Behind the robot's ankle sits the servo that rolls the foot. This bracket holds it and ties it to the front half of the ankle.

Origin where the two ankle axes cross, y to the heel, z up. The servo is 20 wide and fills y 17 to 57, z -10 to 30. Its output disc, 20 across, is at the heel end on the axis x 0, z 0. In that end face are M2 threads at z 20 (x ±7) and z 27.5 (x 0 and ±7). It can stall at 2.45 N m.

The front half's two walls are 40.3 mm apart inside. M3 screws come in through each at (y 16.5, z 21) and (29, 9). Another servo fills everything forward of y 10. The shin swings over the bracket: between y 26 and 36, stay below z 23. A flat cable must be tied on near y 39, below the walls. 600 a year.

The servo is held by one end face, so that face gets a plate and the plate gets two walls running forward. I fold this U from 1.5 mm aluminium 5052-H32, laser-cut.

It is 40 mm wide outside, which leaves 0.15 mm a side between the front half's walls; the screws pull that up. A stall puts 2.45 / 0.040 = 61 N on each wall at the heel end. That is 35 mm behind the middle of the wall's two M3 screws, so the worst of them holds about 150 N. They thread into clinch nuts in this part, because no spanner gets inside once the halves are together.

All five M2 screws hold the servo, with 77 N on the worst at a stall. The plate's lower edge is cut round the output disc at a 10.75 mm radius.

The walls start at y 11, 1 mm behind the other servo, and their top edge dips to z 22 where the shin swings. A window in each saves weight. Below, a lug with a slot takes the cable tie, so the cable is held close to the ankle.

The model, in CadQuery:

```python
"""Ankle back. Carries the roll servo; it is 40 wide outside, and goes between the ankle front's walls"""

import cadquery as cq

T = 1.5
R = 1.5  # inside its bends
SETBACK = T + R  # outer face to the start of a square bend
M2_CLOSE = 2.2
CLINCH_HOLE = 4.2
SERVO_H = 40
FACE = SERVO_H / 2
MOUNT_NEAR = 20
MOUNT_FAR = 27.5
MOUNT_SIDE = 7
MOUNT_FOUR = [(a, b) for a in (MOUNT_NEAR, MOUNT_FAR) for b in (MOUNT_SIDE, -MOUNT_SIDE)]
MOUNT_ALL = [*MOUNT_FOUR, (MOUNT_FAR, 0)]
DISC_ROOM = 10.75  # radius kept free round a disc
ANKLE_SERVO_Y = 37  # the roll servo stands behind the pitch servo
TIE_SLOT = (4, 1.6)
ANKLE_TIE = (-8, -2)
ANKLE_TIE_Y = 39
ANKLE_TOP = 31
ANKLE_LOW = 3
ANKLE_LAP = (11, 34.5)
ANKLE_DIP = [(48, ANKLE_TOP), (36, 22), (26, 22), (14, ANKLE_TOP)]  # where the shin cover swings
ANKLE_LAP_SCREWS = [(16.5, 21), (29, 9)]
ANKLE_WINDOW = [(37, 8, 2), (51, 8, 2), (51, 25.5, 2), (47, 25.5, 2), (37, 18, 2)]  # in the walls beside the roll servo


def outline(*corners):
    """A sketch of the outline through corners (u, v) or (u, v, radius)."""
    points = [c[:2] for c in corners]
    shape = cq.Sketch().polygon([*points, points[0]])
    for u, v, radius in (c for c in corners if len(c) == 3):
        shape = shape.reset().vertices(cq.selectors.NearestToPointSelector((u, v, 0))).fillet(radius)
    return shape.reset()


y = ANKLE_SERVO_Y + FACE + T

# side walls, each with a lug for the loom's tie
near, far = (ANKLE_TIE_Y + s * TIE_SLOT[0] for s in (-1, 1))
lug = [(near, ANKLE_LOW, 1.5), (near, ANKLE_TIE[0], 2), (far, ANKLE_TIE[0], 2), (far, ANKLE_LOW, 1.5)]
side = outline(
    (y, ANKLE_LOW),
    (y, ANKLE_TOP),
    *[(*corner, 2) for corner in ANKLE_DIP],
    (ANKLE_LAP[0], ANKLE_TOP, 2),
    (ANKLE_LAP[0], ANKLE_LOW + 12, 2),
    (ANKLE_LAP[0] + 12, ANKLE_LOW, 2),
    *lug,
)

# the room between the walls, rounded at the bends
inside = (
    cq.Workplane("XY")
    .box(2 * (FACE - T), y - T, 4 * ANKLE_TOP, centered=(True, False, True))
    .edges("|Z and >Y")
    .fillet(R)
)
window = cq.Workplane("YZ").placeSketch(outline(*ANKLE_WINDOW)).extrude(FACE + T, both=True)
side_holes = (
    cq.Workplane("YZ")
    .pushPoints(ANKLE_LAP_SCREWS)
    .circle(CLINCH_HOLE / 2)
    .pushPoints([(ANKLE_TIE_Y, ANKLE_TIE[1] + TIE_SLOT[1] / 2)])
    .slot2D(*TIE_SLOT)
    .extrude(FACE + T, both=True)
)
back_holes = (
    cq.Workplane("XZ", origin=(0, y, 0))
    .circle(DISC_ROOM)
    .pushPoints([(b, a) for a, b in MOUNT_ALL])
    .circle(M2_CLOSE / 2)
    .extrude(T, both=True)
)

result = (
    cq.Workplane("YZ")
    .placeSketch(side)
    .extrude(FACE, both=True)
    .edges("|Z and >Y")
    .fillet(SETBACK)
    .cut(inside)
    .cut(window)
    .cut(side_holes)
    .cut(back_holes)
)
```
